In a hand crimper, this block holds three modular plugs under their punches. Datum: hinge axis, x to the hand, y to the moving arm, z to the front from mid-width; mm.

- Fixed arm: walls 12.2 apart, 4 mm rivets at x/y 15.5/−14.6 and 38.6/−14.6.
- Plugs, underside y −7.5, height 6.6, latch below: 8P (11.68 wide, x 19.7) and 6P (9.65, x 33.5) from the front, 4P (7.65, x 33.5) from behind.
- Combs sliding along y, within 0.4° of straight: 7.46 × 2.5 at z −7.25; 5.42 × 2.5 at z ±2.65.
- Clamp punches: 7.5 × 2 at z 7; 5.35 × 1.5 at z 8.25; 4.6 × 1.5 at z −8.25.
- Moving arm: walls at z ±4.5–6 stop at y 8.
- Stripping blade 14.8 × 0.8, front face z 6, M3 screw at 51.3/−6.4; flat cable goes 6 past it; fingers stay clear.
- Moving arm's stripping blade, shut: x 42.8–66, z 6–6.8, edge at y 0.5; screw head 5.6 across at 54.4/5.5, out to z 9.2. The arm opens 11°.
- Cutter: edge reaches y −3 at z −6.8, x 44.3–57.9.

Jam load 2,140 N. 50,000 yearly.

So many faces in fixed relation suit one die casting, in zinc for stiffness, passivated black. It is 12.2 mm wide where the arm's walls clamp it. Above the plugs it widens into a bridge, 23 mm across, that carries all six guides and gives the moving arm its stop at y = 8.

Casting needs draft, which the combs can't accept. Their guides are broached to 0.04 mm of play in width over 7.1 mm of length, so a comb tilts 0.3° at most sideways as it crimps. Front to back, 0.12 mm of play would let a comb lean 1.0° and miss the 0.4° allowed. So the slots are broached 2.54 mm thick, which leaves 0.04 mm of play and 0.3° this way too. For this the combs' faces must be ground to 2.5 mm, as is asked of their designer. The clamp punches run in cast slots with at least 0.24 mm of play.

The nests have 0.075 mm of side play at the plug's nose and open toward the mouth. Their floors run on outside the rear wall, under the 8P comb and the 4P punch.

Behind, an anvil has a groove 0.4 mm deeper than the cutter's lowest point, so the edge never touches. In front are the blade's seat, a cable stop 6 mm behind its edge, and a finger over the blade. Thick places are cored against porosity.

CAD program (CadQuery, mm):

```python
"""Nest block, finished: cast, then broached for the combs' guides."""

from math import acos, copysign, cos, radians, tan
import cadquery as cq

PLAY = 0.1  # at each side of the moving arm, and at each end of the stripping blade
SHEET = 1.5
PUNCH_HALF = 6  # half the width over the walls
BLOCK_HALF = PUNCH_HALF + PLAY  # the block fills the nest arm, so that its rivets clamp solid
NEST_HALF = BLOCK_HALF + SHEET
NEST_RIVETS = [(15.5, -14.6), (38.6, -14.6)]
RIVET_D = 4  # their shanks
X8, X6, FLOOR, ROOF = 19.7, 33.5, -7.5, 0.9
PLUG = {8: 11.68, 6: 9.65, 4: 7.65}  # each up to 0.1 wider
LATCH, LATCH_DEPTH = {8: 6.5, 6: 6.5, 4: 5.3}, 3.1
SIDE_PLAY, NOSE_STOP = 0.075, 0.6
CONTACT_PITCH = 1.02
RIB_GAP = 0.7
BRIDGE_TOP, BRIDGE_HALF, BRIDGE_END, DRAFT = 8, 11.5, 42.3, 1
FINGER_Z, GUSSET = 9.3, (39.5, 49.5, 7.1)  # the finger's underside, and the gusset at its root
PUNCH_T, COMB_T, ARCH_T, ARCH_RISE = 2, 2.5, 1.5, 1.5
JACKET_W = {8: 7.5, 6: 5.35, 4: 4.6}
CAST_PLAY = 0.24
NECK = {poles: max(poles, 6) * CONTACT_PITCH - RIB_GAP for poles in PLUG}
GUIDE_PLAY, FACE_PLAY = 0.04, 0.04  # of a comb's ground flanks, and of its ground faces, in a broached guide
INNER_COMB_Z, STOP_8P = 1.4, -PUNCH_HALF - COMB_T - 0.2
BLADE_T = 0.8
BEVEL = 22
LOWER_BLADE = dict(at=(51.3, -6.4), length=14.8, edge=5.7, back=3.8, pegs=0)  # its back stands on a ledge of the block
CUTTER = dict(at=(51.1, 5.5), length=13.6, edge=8.5, back=5.2, pegs=5.7)
STRIP_LENGTH = 6
ANVIL_TOP, ANVIL_LOW, ANVIL_X, GROOVE_PLAY = -2.4, -4.8, (42.8, 58.7), (0.4, 0.2)  # the cutter clears its groove's floor and side
BLOCK = [(11, -18.8, 3.5), (19.2, -18.8, 3), (21.2, -15.3, 1.5), (32.9, -15.3, 1.5), (34.9, -18.8, 2.5), (42.8, -18.8, 3), (42.8, -11.7, 1.5),
         (60.8, -11.7, 2), (60.8, ANVIL_TOP, 0.8), (BRIDGE_END - 0.5, ANVIL_TOP, 0.8), (BRIDGE_END - 0.7, 2, 0), (11, 2, 0)]
CORED = [(26.6, -11.4), (41.4, -8), (46.4, -7.3), (56.9, -7.3)]  # against porosity
APRON = [(12.1, 2, 0), (12.1, -9.9, 2), (39.3, -9.9, 3.6), (39.3, -0.5, 0), (41, -0.5, 0), (41, 2, 0)]
LEDGE = [(X6 + LATCH[6] / 2, FLOOR, 0), (X6 + LATCH[6] / 2, -10.4, 0.5), (38.5, -9.2, 2), (39, FLOOR, 0)]
ANVIL = [(ANVIL_X[0], ANVIL_TOP, 0), (ANVIL_X[0], ANVIL_LOW, 0.8), (ANVIL_X[1], ANVIL_LOW, 0.8), (ANVIL_X[1], ANVIL_TOP, 0)]
LANDING = BRIDGE_TOP + (PUNCH_HALF - SHEET) * tan(radians(DRAFT))  # the punch arm's walls land on the bridge
BRIDGE = [(10.4, 0.6, 1), (39.3, 0.6, 0), (39.5, -0.5, 0.5), (BRIDGE_END, -0.5, 0.5), (BRIDGE_END - 0.3, LANDING, 1), (10.4, LANDING, 5.5)]
FINGER = [(41, 0, 0), (44.3, 0, 0.5), (44.5, 4.2, 2), (50.4, 6.6, 1.5), (51.9, 10, 2.8), (56.9, 10, 2.8), (58, 6.1, 1.5),
          (65.5, 6.5, 5), (69, 9.3, 1.8), (62, 14.1, 8), (45, 14.3, 4), (40, 7.5, 0)]


def outline(corners, z, inset=0):
    """A wire through corners (x, y, radius), with its sides moved inward by inset."""
    points = [cq.Vector(x, y, z) for x, y, _ in corners]
    following = points[1:] + points[:1]
    ways = [(b - a).normalized() for a, b in zip(points, following)]
    side = copysign(1, sum(a.cross(b).z for a, b in zip(points, following)))
    rounds = []
    for (_, _, radius), point, before, after in zip(corners, points, ways[-1:] + ways[:-1], ways):
        turn = side * before.cross(after).z  # positive at convex corners
        corner = point + (after - before) * (side * side * inset / turn)
        if radius:
            r, half = radius - copysign(1, turn) * inset, acos(before.dot(after)) / 2
            middle = corner + (after - before).normalized() * (r / cos(half) - r)
            rounds.append([corner - before * (r * tan(half)), middle, corner + after * (r * tan(half))])
        else:
            rounds.append([corner])
    edges = []
    for here, there in zip(rounds, rounds[1:] + rounds[:1]):
        if len(here) == 3:
            edges.append(cq.Edge.makeThreePointArc(*here))
        edges.append(cq.Edge.makeLine(here[-1], there[0]))
    return cq.Wire.assembleEdges(edges)


def drafted(corners, start, end, angle=DRAFT):
    """A prism from z = start to end that narrows by this angle."""
    inset = abs(end - start) * tan(radians(angle))
    return cq.Workplane(obj=cq.Solid.makeLoft([outline(corners, start), outline(corners, end, inset)], True))


def nest(x, poles):
    """The plug's section, latch down, with play."""
    w, latch, low = PLUG[poles] / 2 + SIDE_PLAY, LATCH[poles] / 2, FLOOR - LATCH_DEPTH
    half = [(latch, low, 0.8), (latch, FLOOR, 0), (w, FLOOR, 0), (w, ROOF, 0)]
    return [(x + way * dx, y, r) for way in (1, -1) for dx, y, r in half[::way]]


def nest_8p():
    """Drawn from the front only, so that it is closest round the contacts."""
    return drafted(nest(X8, 8), STOP_8P, BRIDGE_HALF + 1, -0.52)


JACKET_GUIDES = [(X8, 8, PUNCH_HALF, PUNCH_T), (X6, 6, PUNCH_HALF + ARCH_RISE, ARCH_T), (X6, 4, -PUNCH_HALF - ARCH_RISE - ARCH_T, ARCH_T)]
COMB_GUIDES = [(X8, 8, -PUNCH_HALF - COMB_T, COMB_T), (X6, 6, INNER_COMB_Z, COMB_T), (X6, 4, -INNER_COMB_Z - COMB_T, COMB_T)]


def guide(x, z, width, t, taper=0):
    """A slot through the bridge."""
    height = BRIDGE_TOP + 1 - ROOF
    flare = 2 * height * tan(radians(taper))
    return (
        cq.Workplane("XZ", origin=(x, ROOF - 0.5, z))
        .rect(width, t)
        .workplane(offset=-height)
        .rect(width + flare, t + flare)
        .loft(ruled=True)
    )


def jacket_guides():
    """As cast, with room for the radii under the punch's head."""
    slots = cq.Workplane("XY")
    for x, poles, z, t in JACKET_GUIDES:
        slots = slots.add(guide(x, z + t / 2, JACKET_W[poles] + CAST_PLAY, t + CAST_PLAY, 0.5))
        slots = slots.add(cq.Workplane("XY", origin=(x, BRIDGE_TOP, z + t / 2)).box(JACKET_W[poles] + 2.2, 1.8, t + 0.4))
    return slots.vals()


def comb_guides():
    return [guide(x, z + t / 2, NECK[poles] + GUIDE_PLAY, t + FACE_PLAY).val() for x, poles, z, t in COMB_GUIDES]


def cutter_groove():
    """The cutter's edge passes half a millimetre below the anvil's face here, and touches nothing."""
    (below, beside), z = GROOVE_PLAY, -PUNCH_HALF - BLADE_T
    low, rise = CUTTER["at"][1] - CUTTER["edge"] - below, 1.4
    return (
        cq.Workplane("YZ", origin=(ANVIL_X[0] - 0.1, 0, 0))
        .polyline([(low, z - beside), (low + rise, z - beside - 0.05), (low + rise, z + beside + rise * tan(radians(BEVEL))), (low, z + beside)])
        .close()
        .extrude(ANVIL_X[1] - ANVIL_X[0] + 0.2)
    )


def under_finger():
    """The room under the finger and its gusset, which opens toward the punch arm with draft."""
    start, end, low = GUSSET
    return (
        cq.Workplane("XZ")
        .polyline([(0, -15), (80, -15), (80, FINGER_Z), (end, FINGER_Z), (start, low), (start, FINGER_Z), (0, FINGER_Z)])
        .close()
        .extrude(40, both=True)
        .rotate((0, 0, 0), (1, 0, 0), DRAFT)
    )


blade_z, (blade_x, blade_y) = PUNCH_HALF - BLADE_T, LOWER_BLADE["at"]
block = cq.Workplane("XY").add(outline(FINGER, BRIDGE_HALF)).toPending().extrude(-5)
block = block.cut(under_finger())
block = (
    block.union(drafted(APRON, 0, STOP_8P))
    .union(drafted(ANVIL, 0, STOP_8P))
    .union(drafted(LEDGE, NOSE_STOP, NEST_HALF + SHEET))
)
for way, poles in ((1, 6), (-1, 4)):  # the 4P plug enters from behind
    block = (
        block.union(drafted(BLOCK, 0, way * BLOCK_HALF))
        .union(drafted(BRIDGE, 0, way * BRIDGE_HALF))
        .cut(drafted(nest(X6, poles), way * NOSE_STOP, way * BRIDGE_HALF, -DRAFT))
    )
block = block.cut(nest_8p())
block = block.union(  # lugs that stop the 8P plug's nose
    cq.Workplane("XY", origin=(X8, ROOF + 1 - 4.2, -BRIDGE_HALF))
    .pushPoints([(-5.5, 0), (5.5, 0)])
    .box(3.2, 4.2, BRIDGE_HALF + STOP_8P, centered=(True, False, False))
)
block = block.cut(  # the rim of this window stops both plugs
    cq.Workplane("XY", origin=(X6, FLOOR + 1.5, 0)).box(LATCH[4] - 0.6, 8.4, 3)
)
for slot in [*jacket_guides(), *comb_guides(), cutter_groove().val()]:
    block = block.cut(cq.Workplane(obj=slot))
block = block.cut(  # the lower blade's seat
    cq.Workplane("XY", origin=(blade_x, blade_y - LOWER_BLADE["back"], blade_z))
    .box(LOWER_BLADE["length"] + 2 * PLAY, 10, 2, centered=(True, False, False))
)
narrowing = 2 * 4.2 * tan(radians(DRAFT))
block = block.union(  # depth stop for flat cable
    cq.Workplane("XZ", origin=(55, -3, blade_z - STRIP_LENGTH - 1))
    .rect(6, 2)
    .workplane(offset=-4.2)
    .rect(6 - narrowing, 2 - narrowing)
    .loft(ruled=True)
)
for x, y in CORED:
    for way in (1, -1):
        cone = cq.Solid.makeCone(1.4, 1.65, BLOCK_HALF, cq.Vector(x, y, 0), cq.Vector(0, 0, way))
        block = block.cut(cq.Workplane(obj=cone))
block = block.cut(cq.Workplane("XY").pushPoints(NEST_RIVETS).circle(RIVET_D / 2).extrude(BRIDGE_HALF + 1, both=True))
block = block.cut(cq.Workplane("XY").pushPoints([LOWER_BLADE["at"]]).circle(1.5).extrude(BRIDGE_HALF + 1, both=True))  # M3

result = block
```
